We need the front cover of a computer case that stands on a laboratory bench. It hides the disk bay, lets cooling air in and frames a small display. Measure y from the case's middle, to the right as seen from the front, and z from the bench.

The case's flat front face has four 3.4 mm holes at y ±195, z 23.5 and 123.5, reached from behind. The cover must line up with the case, 432 wide and from z 7 to 140, and stand out at most 18 mm. The display's glass is 70 x 24, centred at y 100, z 95, with its front 13 mm ahead of the case's face. The disk bay opens from y -175 to 40 and z 22 to 125. It needs 4,000 mm² of air inlet in its front, each inlet opening at most 4 mm wide. Dry room air; 300 a year.

At 300 a year a bent sheet needs no tool of its own, so this is 1.2 mm steel, laser-cut, folded back on four sides and powder-coated white.

The front stands 15 mm ahead of the case's face. That leaves 0.8 mm between the sheet and the display's glass. Four 15 mm threaded standoffs, pressed into the sheet at the given holes, take M3 screws from behind. The flanges end 0.4 mm short of the case, so the standoffs bear and the cover sits flat.

The window is 68 x 22 mm and hides 1 mm of the glass's edge all round. Air enters through three rows of 28 upright slots, 19 x 3 mm. Each opens 55 mm², together 4,600 mm², and all lie in front of the disk bay. The right flange has a finger notch 48 mm high.

The model, in CadQuery:

```python
"""Fascia.

x runs forward from the case's rear face, so the case's front face lies at x 562; y and z are measured as in the brief."""

import cadquery as cq

SIDES = (-1, 1)
CASE_L = 577
CASE_HALF = 216
CASE_Z = (7, 140)
CASE_T = 1.2
BAND_X = (546, 562)
WALL_Y = CASE_HALF - CASE_T
SLOT_L = 19
SLOT_W = 3
SLOT_PITCH = 7.07

REAR = BAND_X[1] + 0.4
DEPTH = CASE_L - REAR
HEIGHT = CASE_Z[1] - CASE_Z[0]
MID_Z = sum(CASE_Z) / 2


def grid(a, b, pitch_a, pitch_b):
    return [(a + i * pitch_a / 2, b + j * pitch_b / 2) for i in SIDES for j in SIDES]


FASCIA_POSTS = grid(0, 73.5, 390, 100)
CLINCH_HOLE = {3: 4.2, 4: 5.4}


def folded(plane, across, along, bends):
    """A front sheet with two opposite edges folded back, with an inner bend radius of CASE_T."""
    start = cq.Workplane(plane, origin=(REAR, 0, MID_Z))
    centered = (False, True, True)
    outer = start.box(DEPTH, across, along, centered=centered).edges(bends).fillet(2 * CASE_T)
    inner = (
        start.box(DEPTH - CASE_T, across - 2 * CASE_T, along, centered=centered)
        .edges(bends)
        .fillet(CASE_T)
    )
    return outer.cut(inner)


fascia = folded("XY", 2 * CASE_HALF, HEIGHT - 6, ">X and |Z")
for s in SIDES:  # the sides close the corners
    fascia = fascia.union(
        cq.Workplane("XY", origin=(REAR, s * (CASE_HALF + WALL_Y) / 2, MID_Z))
        .box(DEPTH - 3.8, CASE_T, HEIGHT, centered=(False, True, True))
    )
fascia = fascia.union(folded("XZ", HEIGHT, 2 * (CASE_HALF - 3), ">X and |Y"))

# finger notch
fascia = fascia.cut(
    cq.Workplane("XY", origin=(BAND_X[1], WALL_Y, 50)).box(6.5, CASE_T, 48, centered=False)
)

# display window and air inlet
front = cq.Workplane("YZ", origin=(CASE_L, 0, 0))
window = front.center(100, 95).rect(68, 22).extrude(-CASE_T).edges("|X").fillet(2)
fascia = (
    fascia.cut(window)
    .copyWorkplane(front)
    .pushPoints([(-165 + k * SLOT_PITCH, z) for k in range(28) for z in (48.5, 73.5, 98.5)])
    .slot2D(SLOT_L, SLOT_W, 90)
    .cutBlind(-CASE_T)
    .copyWorkplane(front)
    .pushPoints(FASCIA_POSTS)
    .circle(CLINCH_HOLE[3] / 2)
    .cutBlind(-CASE_T)
)

result = fascia
```
